A plunger hangs under the drive nut of a pipette, and something has to hold it there. That is your part. Datum: the lower end of the nut's tail, z 0, up positive.

- Nut: tail Ø7.75 with a bead of Ø8.15 from z 0 to 3.8, chamfered at its lower end, which then ramps down over 0.3 mm.
- Plunger: head Ø7.75 x 0.8 directly under the tail, then a Ø6.7 body. It must float 0.1 mm a side.
- Spring: Ø8.6 outside, Ø7.2 inside, pushing up on the part's underside with 6 to 12 N.
- An ejector ring of Ø9.4 bore surrounds it as it travels 24.8 mm.

It goes on once, without tools, and must carry the plunger during assembly, before the spring is in. In use the seal drags with less than 4 N. Expect 121 °C steam. 1,000 a year.

Snapping over a bead asks for a springy material, and steam rules out many plastics. PPSU does both, and at 1,000 a year a turned cap needs no mould.

It is a cap of Ø9.2, which leaves 0.1 mm a side in the ejector's ring. A floor 0.8 thick holds the plunger's head against the nut and gives the spring its seat. The hole in it is Ø6.9, for the 0.1 mm of float round the Ø6.7 body.

The wall reaches 6 mm up. Inside, a Ø8.2 groove takes head and bead, and a lip of Ø7.8 closes above the bead. Going on, the lip must open by 0.175 mm a side. A closed ring would resist that, so six slits, 1.5 wide and 4.5 deep, make fingers of it.

The snap only works during assembly. Afterwards the spring, at 6 N or more, outweighs the seal's drag and presses the cap home.

The model, in CadQuery:

```python
"""Piston retainer. Here z = 0 is the top of its floor, 0.8 below the lower end of the nut's tail; up is positive."""

import cadquery as cq

MOUTH = 0.2  # chamfers, a side: the lip's mouth and the floor's outer edge
TAIL_D = 7.75
BEAD_D, BEAD_L, BEAD_RAMP = 8.15, 3.8, 0.3  # the retainer snaps over this bead
PISTON_HEAD_T = 0.8
CUP_D = 6.7
PISTON_FLOAT = 0.1  # of the head, a side; it moves the plunger's end by as much
RETAINER_D, RETAINER_H, RETAINER_FLOOR, RETAINER_PLAY = 9.2, 6, 0.8, 0.05
SLITS, SLIT_W, SLIT_DEPTH = 6, 1.5, 4.5  # they make springy fingers of the retainer's lip


def retainer_outline():
    """A cap whose floor, at z = 0, holds the piston's head against the nut's tail."""
    return [(RETAINER_D / 2, RETAINER_H), (RETAINER_D / 2, MOUTH - RETAINER_FLOOR), (RETAINER_D / 2 - MOUTH, -RETAINER_FLOOR)]


def retainer_bore():
    lip, groove, bead = (TAIL_D + RETAINER_PLAY) / 2, (BEAD_D + RETAINER_PLAY) / 2, PISTON_HEAD_T + BEAD_L
    return [(lip + MOUTH, RETAINER_H), (lip, RETAINER_H - 0.5), (lip, bead + BEAD_RAMP), (groove, bead), (groove, 0),
            (CUP_D / 2 + PISTON_FLOAT, 0), (CUP_D / 2 + PISTON_FLOAT, -RETAINER_FLOOR)]


retainer = (
    cq.Workplane("XZ")
    .polyline(retainer_outline() + retainer_bore()[::-1])
    .close()
    .revolve(360, (0, 0, 0), (0, 1, 0))
)
slits = (
    cq.Workplane("XY", origin=(0, 0, RETAINER_H))
    .polarArray(RETAINER_D / 2, 0, 360, SLITS)
    .rect(RETAINER_D / 2, SLIT_W)
    .extrude(-SLIT_DEPTH)
)

result = retainer.cut(slits)
```
